- Task: connects an engine's governor lever to the carburettor's throttle lever, so that both move together.
- Both levers are 2 mm plates at the same height, the governor's of steel and the throttle's of brass, each with a 2.1 mm hole. With the throttle open, the holes are 186.9 mm apart.
- The governor's hole swings 8.5 degrees at 148 mm radius. The throttle's swings 80 degrees at 17 mm radius.
- Force: up to 11 N, push or pull, if the throttle sticks.
- Free play shows up as hunting engine speed, so it must stay small. Friction must too.
- It is fitted from above, with both levers in place.
- Fuel vapour, rain, vibration, 3,600 rpm.
- One for each engine, 50,000 a year.

Two holes in one plane call for a plain wire with both ends bent down: it drops into both levers at once and needs no joints of its own. A 2 mm wire leaves 0.1 mm of play in each hole.

The wire must not buckle when it pushes. Over 187 mm it buckles at π² × 193,000 × 0.785 / 187² = 43 N, four times the 11 N it may see.

I choose stainless steel 304, because a coating would wear off in the holes and rust would add friction.

The bends have a 2 mm radius at the wire's centre. They end at the plates' upper faces, so only straight wire turns in the holes, and the long run passes 1 mm above the plates. The ends stand out 4 mm below, enough for a push-on clip on each.

The model, in OpenSCAD:

```openscad
// Throttle link.

$fn = 96;

LEAN = 65;
VALVE_Y = -10;
PORT_Z = 207;

function polar(r, angle) = [r * cos(angle), r * sin(angle)];

GOVERNOR_Y = 6;
PORT_Y = VALVE_Y * cos(LEAN) - PORT_Z * sin(LEAN);
THROTTLE_ARM = polar(17, 140);

ARM_T = 2;
LINK_D = 2;
LINK_L = GOVERNOR_Y - PORT_Y - THROTTLE_ARM[1];
LINK_TOP = ARM_T + LINK_D;

// points of a bend about [y, z], each as [y, z, angle]
function bend(y, z, from) = [
    for (i = [0 : $fn / 4])
        let (a = from + i * 360 / $fn)
        [y + LINK_D * cos(a), z + LINK_D * sin(a), a]
];

// it drops into both holes, and is clipped from below
link_path = concat(
    [[0, -4, 0]],
    bend(-LINK_D, LINK_TOP - LINK_D, 0),
    bend(-LINK_L + LINK_D, LINK_TOP - LINK_D, 90),
    [[-LINK_L, -4, 180]]
);

// round wire of diameter d along a path in the YZ plane
module wire(d, path) {
    n = $fn;
    last = len(path) - 1;

    points = [
        for (p = path, i = [0 : n - 1])
            let (c = polar(d / 2, i * 360 / n))
            [c[0], p[0] + c[1] * cos(p[2]), p[1] + c[1] * sin(p[2])]
    ];
    sides = [
        for (k = [0 : last - 1], i = [0 : n - 1])
            let (j = (i + 1) % n)
            [k * n + j, k * n + i, (k + 1) * n + i, (k + 1) * n + j]
    ];
    ends = [
        [for (i = [0 : n - 1]) i],
        [for (i = [n - 1 : -1 : 0]) last * n + i]
    ];

    polyhedron(points = points, faces = concat(sides, ends), convexity = 4);
}

wire(LINK_D, link_path);
```
